The goods space of a delivery cabinet needs a wipeable lining in two halves, one on the lower plate and one hung from the upper plate, 525 mm apart. Taking the front edge of the floor, on the centreline, as datum, the clear floor is 310 mm square. M4 screws pass through each plate at 143 mm to both sides, 58, 168 and 278 mm back, in the floor with nylon sealing washers under their heads. Posts leave 327 mm between them. A 40 mm deep shelf sits at mid-height, and its rails have 8 mm spacers at mid-height, 28 and 228 mm back. Steel door arms swing up to the front edge from 58 mm off each plate, and fingers need a 25 mm gap there. The floor bears 10 kg and must keep in a spilt 200 ml drink. At two a robot, that is 4,000 a year.

Both halves face the same holes and the same posts, so one moulding can serve as floor and, turned over, as ceiling. That halves the tooling. I mould it in ABS, 2.5 mm thick, as an open box 261.5 mm high, 1 mm less than half the distance between the plates. The joint then hides behind the shelf. At the full 262.5 mm the two rims would meet with no gap. A moulding this high can come out some 0.6 mm too tall, and two of them would then hold the upper plate up by 1.2 mm. So each rim stops 1 mm short of mid-height; the shelf hides the 2 mm gap.

A box this deep needs draft. At 1° the 310 mm floor grows to 324 mm outside at the rim, just inside the 327 mm between the posts. Rear corners have a 25 mm radius for wiping.

The front edges keep 25 mm high cheeks beside the floor. Above those the walls stand back 25 mm, which gives fingers the gap to the door arms.

A kerb across the front, 3 mm high, holds 310 × 307 × 3, about 285 ml. The washers under the screw heads seal the six holes in the floor. Small notches in the rim, 10.5 mm wide and 5 mm deep, pass the rail spacers, so the halves still close to that 2 mm.

CAD program (CadQuery, mm):

```python
"""Liner, as it lies on the lower plate. The front edge of the floor is at y = -128, and y runs to the rear; z = 0 is the underside of the floor."""

import math
import cadquery as cq

THIN_WALL = 2.5
DRAFT = 1
SEAM = 0.4
CLEAR = {3: 3.4, 4: 4.5, 5: 5.5, 6: 6.6}  # ISO 273 clearance holes
BAY, BAY_H, BAY_FRONT, BAY_ROUND, SHELF_H = 310, 240, -128, 25, 40
RIM_GAP = 1  # from each rim to mid-height, so that two tall mouldings don't hold the upper plate up
LINER_H = THIN_WALL + BAY_H + SHELF_H / 2 - RIM_GAP
CABIN_POST, LINER_SCREW_X, LINER_CORNER_Y, LINER_MID_Y = (171, 100), 143, (-70, 150), 40
KERB_H = 3
KERB_T = 2
LINER_NOTCH = (10.5, 5)
FINGER_GAP, LINER_CHEEK_H = 25, 25  # above its cheeks the liner stands back from the door arms by the finger gap of ISO 13854
DOWN = (0, 0, -1)
RIGHT = (1, 0, 0)


def tan(degrees):
    return math.tan(math.radians(degrees))


def pair(x, y):
    return [(-x, y), (x, y)]


def block(plane, w, h, r, depth, draft=DRAFT):
    """A block with round corners that narrows away from the plane."""
    outline = cq.Sketch().rect(w, h).vertices().fillet(r)
    return cq.Workplane(plane).placeSketch(outline).extrude(depth, taper=draft)


def bay_body(inset=0):
    """One half of the liner, run on past its open front; z = 0 is the underside of its floor."""
    grow = THIN_WALL - inset + (LINER_H - THIN_WALL) * tan(DRAFT)
    rim = cq.Plane((0, BAY_FRONT + BAY / 2 - 40, LINER_H), RIGHT, DOWN)
    body = block(rim, BAY + 2 * grow, BAY + 80 + 2 * grow, BAY_ROUND + grow, LINER_H - inset)
    return body.faces("<Z").edges().fillet(6 - inset)


LINER_CORNERS = [p for y in LINER_CORNER_Y for p in pair(LINER_SCREW_X, y)]
LINER_MIDS = pair(LINER_SCREW_X, LINER_MID_Y)


def liner_zone():
    front = cq.Plane((0, BAY_FRONT, 0), RIGHT, (0, 1, -tan(DRAFT)))
    zone = cq.Workplane(front).box(600, 900, 500, centered=(True, True, False))
    cheek_top = cq.Plane((0, BAY_FRONT + FINGER_GAP, LINER_CHEEK_H), RIGHT, (0, tan(DRAFT), 1))
    return zone.cut(
        cq.Workplane(cheek_top).center(0, -50).box(600, 100, 500, centered=(True, True, False))
    )


liner = bay_body().cut(bay_body(THIN_WALL)).intersect(liner_zone())

screw_holes = (
    cq.Workplane("XY")
    .pushPoints(LINER_CORNERS + LINER_MIDS)
    .circle(CLEAR[4] / 2)
    .extrude(THIN_WALL)
)
liner = liner.cut(screw_holes)

# keeps a spilt drink in
kerb = (
    cq.Workplane("XY", origin=(0, BAY_FRONT + KERB_T / 2 + SEAM, THIN_WALL))
    .rect(BAY + 1, KERB_T)
    .extrude(KERB_H, taper=0.6)
)
liner = liner.union(kerb)

# notches for the spacers of the shelf rails
notches = (
    cq.Sketch()
    .push(pair(CABIN_POST[1], LINER_H - LINER_NOTCH[1] / 2))
    .trapezoid(*LINER_NOTCH, 84, angle=180)
)
liner = liner.cut(cq.Workplane("YZ").placeSketch(notches).extrude(BAY, both=True))

result = liner
```
